The milking arm's forearm starts at the elbow with a short piece welded to the elbow's hub; the rest of the forearm is detachable. Measure from the hub's axis, which is level and square to the forearm.

The hub is 64 in diameter. A yoke plate from 52 to 57 has a 45.3 hole that your part passes through and is welded into. The detachable tube, 45 outside and 37 inside, begins at 108. A split clamp of 45 bore covers both from 67.5 to 147.5. Inside, a 36.8 spigot reaches back to 40, and an upright 8 mm pin at 87.5 goes through it and your part.

When a cow kicks, the tool 1,020 out can see 730 N sideways. Hosed daily. 1,000 a year.

The clamp wants 45 outside and the spigot 37 inside, so this is a piece of 45 x 4 tube like the forearm, in 304. Stock of that size won't do as sawn: a wall 10% out moves the bore by 0.8 mm, and the yoke's weld draws it in, while the spigot has only 0.2 mm of play. So it is sawn from 45 x 5 stock and, once welded, bored to 37 from its open end as far in as 38; behind that it may keep its 35. It runs from 26 to 107 and leaves a 1 mm gap to the detachable tube, so the two never fight over length.

The inner end is coped with a 64.2 saddle that stands 0.1 mm off the hub. Its upper and lower tips are cut square at 26, which leaves up to about 3 mm there for the weld to fill. It is welded at the hub and again at the yoke, so the two welds share the bending.

Bending is worst where the tube leaves the yoke: 730 N x 963 mm = 703 N m. The tube has 4.86 cm³, which gives 145 MPa, below the yield of about 210. The 8 mm cross hole at 87.5 is upright, so for a sideways kick it lies where the bending stress is lowest.

CAD program (build123d, mm):

```python
"""Elbow stub. Passes through the yoke, and is coped to the hub.

Drawn on end: z runs out along the forearm from the hub's axis, y along that axis, and x points down.
"""

import math
from collections import namedtuple
from build123d import *

SHOULDER_XYZ, LEAN = (-16, 2650, 2000), 7.8
Joint = namedtuple("Joint", "bore outside width inner hub_d hub_l gap collar seal")  # bearing sizes, hub, half the room between the cheeks, the pin's shoulder and sleeve, and the room for a lip seal
ELBOW_JOINT = Joint(25, 52, 15, 33.6, 64, 250, 135, 32, 8)
ELBOW_XZ = (90, -1500)
FORE_D = 45
FORE_WALL = 4
STUB_END = 107
FORE_END = 560
CROSS_PIN_D = 8
CROSS_PIN_L = 55
CROSS_PIN_U = 20
UP = (0, 0, 1)
DOWN = (0, 0, -1)
EAST = (1, 0, 0)
NORTH = (0, 1, 0)
HOME = Location()
FLIP = Rot(180, 0, 0)
OVER = Rot(0, 90, 0)
BASE = (Align.CENTER, Align.CENTER, Align.MIN)
HANG = (Align.CENTER, Align.CENTER, Align.MAX)


def spots(normal, points, frame=HOME):
    """Places whose z looks along normal: a screw's head stands on that side."""
    return [frame * Plane(p, x_dir=EAST if normal in (UP, DOWN) else Vector(UP).cross(Vector(normal)), z_dir=normal).location for p in points]


def holes(places, d, depth=14, frame=HOME):
    """Holes that go down from places; frame is where the piece stands among them."""
    with Locations(*[frame.inverse() * at * Pos(0, 0, 0.01) for at in places]):
        Cylinder(d / 2, depth + 0.01, align=HANG, mode=Mode.SUBTRACT)


CRADLE = Pos(*SHOULDER_XYZ)
ARM = CRADLE * Rot(0, LEAN, 0)
ELBOW = ARM * Pos(ELBOW_XZ[0], 0, ELBOW_XZ[1])
FORE = Pos(ELBOW.position)
CLAMPS = [FORE * Pos(x, 0, 0) * turn for x in (STUB_END + 0.5, FORE_END + 0.5) for turn in (HOME, FLIP)]
CROSS_PINS = [at * Pos(s * CROSS_PIN_U, 0, CROSS_PIN_L / 2) for at in CLAMPS[::2] for s in (-1, 1)]

start = math.ceil(math.sqrt(ELBOW_JOINT.hub_d ** 2 - FORE_D ** 2) / 2) + 3
with BuildPart() as p:
    with Locations((0, 0, start)):
        Cylinder(FORE_D / 2, STUB_END - start, align=BASE)
        Cylinder(FORE_D / 2 - FORE_WALL, STUB_END - start, align=BASE, mode=Mode.SUBTRACT)
    holes(spots(NORTH, [(0, FORE_D, 0)]), ELBOW_JOINT.hub_d + 0.2, 2 * FORE_D)
    holes(CROSS_PINS[:1], CROSS_PIN_D, CROSS_PIN_L, FORE * OVER)

result = p.part
```
